The fixed magnet of a spring-closed holding brake: its coil pulls a flat armature off a friction disc. Datum: mounting face z = 0, shaft axis, 0° right, 90° up.
- Seat: bore 96, 3 deep; three M4 x 25 screws on an 85 mm circle, at 105° and every 120°, heads on the armature side.
- Armature: 96 outside, 38 bore, at z = 19.2 when the brake is shut; it travels 0.2 mm. Notches in its edge clear the three screw heads and the three sleeves.
- Six springs, 8 mm across, 16.2 long as fitted, at 15° and every 60° on the same circle, 680 N in all.
- Three spacer sleeves, 7 mm outside, end at z = 17.5, at 45° and every 120° on that circle; M4 screws through them.
- Coil former: 52.2 bore, 73.6 outside, 13.5 high. Leads leave through the mounting face in a 6 mm soft tube at 90°, radius 32.
- A 33 mm toothed hub turns inside.
- 10,000 a year, in dry air.

The body carries the coil's flux, so it must be low-carbon steel: S235. It is a ring with a groove, so I turn it from thick-walled tube, then mill the groove and drill. Zinc plating keeps rust off.

It is 19 mm long, which gives the 0.2 mm gap. The coil groove runs from 52 to 74 mm and is 14 deep. The 5 mm back then offers π x 52 x 5 = 817 mm² to the flux, against 990 mm² at the inner pole. That is somewhat denser, but still good for mild steel.

Spring pockets are 8.5 mm wide and 16 deep. On the 85 mm circle they leave about 1.2 mm of wall to the groove and to the outside, so neither diameter has room to spare.

The sleeves stand in counterbores 7.1 mm wide and 1.5 deep, which take side load off their screws. The lead hole is 5.8 mm, so the 6 mm tube grips. The outside is 95.85 mm, to slip into its seat.

The part in build123d (millimetres):

```python
"""Brake body."""

import math
from build123d import *

LEAD_IN = 0.5
CLEAR = {3: 3.4, 4: 4.5, 5: 5.5}  # clearance holes
PITCH = {3: 0.5, 4: 0.7, 5: 0.8, 6: 1}
BRAKE_D = 96
BRAKE_BORE = 38
BRAKE_L = 19
BRAKE_PLAY = 0.15
BRAKE_PCD = 85
BRAKE_ANGLE = 45
BRAKE_THREAD_L = 10
COIL_ID = 52
COIL_OD = 74
COIL_DEPTH = 14
BRAKE_LEAD_Y = 32
BRAKE_LEAD_HOLE = 5.8
SPRINGS = 6
SPRING_HOLE = 8.5
SPRING_DEPTH = 16
SLEEVE_SEAT = 7.1
SLEEVE_SINK = 1.5


def lean(height, draft):
    """How far a drafted wall leans over its height."""
    return height * math.tan(math.radians(draft))


def polar(radius, angle):
    return radius * math.cos(math.radians(angle)), radius * math.sin(math.radians(angle))


def ring_of(pcd, count, start=0):
    return [polar(pcd / 2, start + 360 / count * k) for k in range(count)]


SLEEVE_HOLES, BRAKE_HOLES = ring_of(BRAKE_PCD, 3, BRAKE_ANGLE), ring_of(BRAKE_PCD, 3, BRAKE_ANGLE + 60)
SPRING_HOLES = ring_of(BRAKE_PCD, SPRINGS, BRAKE_ANGLE + 30)


def outline(points, plane=Plane.XY):
    """A polygon; a third number rounds that corner."""
    with BuildSketch() as sketch:
        with BuildLine():
            Polyline(*[p[:2] for p in points], close=True)
        make_face()
        for x, y, radius in (p for p in points if len(p) == 3):
            fillet(sketch.vertices().sort_by_distance((x, y, 0))[0], radius)
    return plane * sketch.sketch


def section(points):
    """Half a section of (radius, z) points, to revolve about z."""
    return outline(points, Plane.XZ)


def tube(outside, bore, start, end, edge=0):
    """The section of a plain ring, with chamfers of that size."""
    r, big = bore / 2, outside / 2
    if not edge:
        return section([(r, start), (big, start), (big, end), (r, end)])
    return section([(r, start + edge), (r + edge, start), (big - edge, start), (big, start + edge), (big, end - edge), (big - edge, end), (r + edge, end), (r, end - edge)])


def tapped(d, depth):
    """A blind thread below z = 0, with three pitches of drilled hole and the drill's point under it."""
    core, drilled = (d - PITCH[d]) / 2, depth + 3 * PITCH[d]
    return revolve(section([(0, 0), (d / 2, 0), (d / 2, -depth), (core, -depth), (core, -drilled), (0, -drilled - lean(core, 20))]), Axis.Z, mode=Mode.PRIVATE)


thread = tapped(4, BRAKE_THREAD_L)
with BuildPart() as body:
    revolve(tube(BRAKE_D - BRAKE_PLAY, BRAKE_BORE, 0, BRAKE_L, LEAD_IN), Axis.Z)
    revolve(tube(COIL_OD, COIL_ID, BRAKE_L - COIL_DEPTH, BRAKE_L), Axis.Z, mode=Mode.SUBTRACT)
    with Locations(Plane.XY.offset(BRAKE_L)):
        with Locations(*SPRING_HOLES):
            Hole(SPRING_HOLE / 2, SPRING_DEPTH)
        with Locations(*SLEEVE_HOLES):
            add(thread, mode=Mode.SUBTRACT)
            Hole(SLEEVE_SEAT / 2, SLEEVE_SINK)
        with Locations(*BRAKE_HOLES):
            Hole(CLEAR[4] / 2)
        with Locations((0, BRAKE_LEAD_Y)):
            Hole(BRAKE_LEAD_HOLE / 2)

result = body.part
```
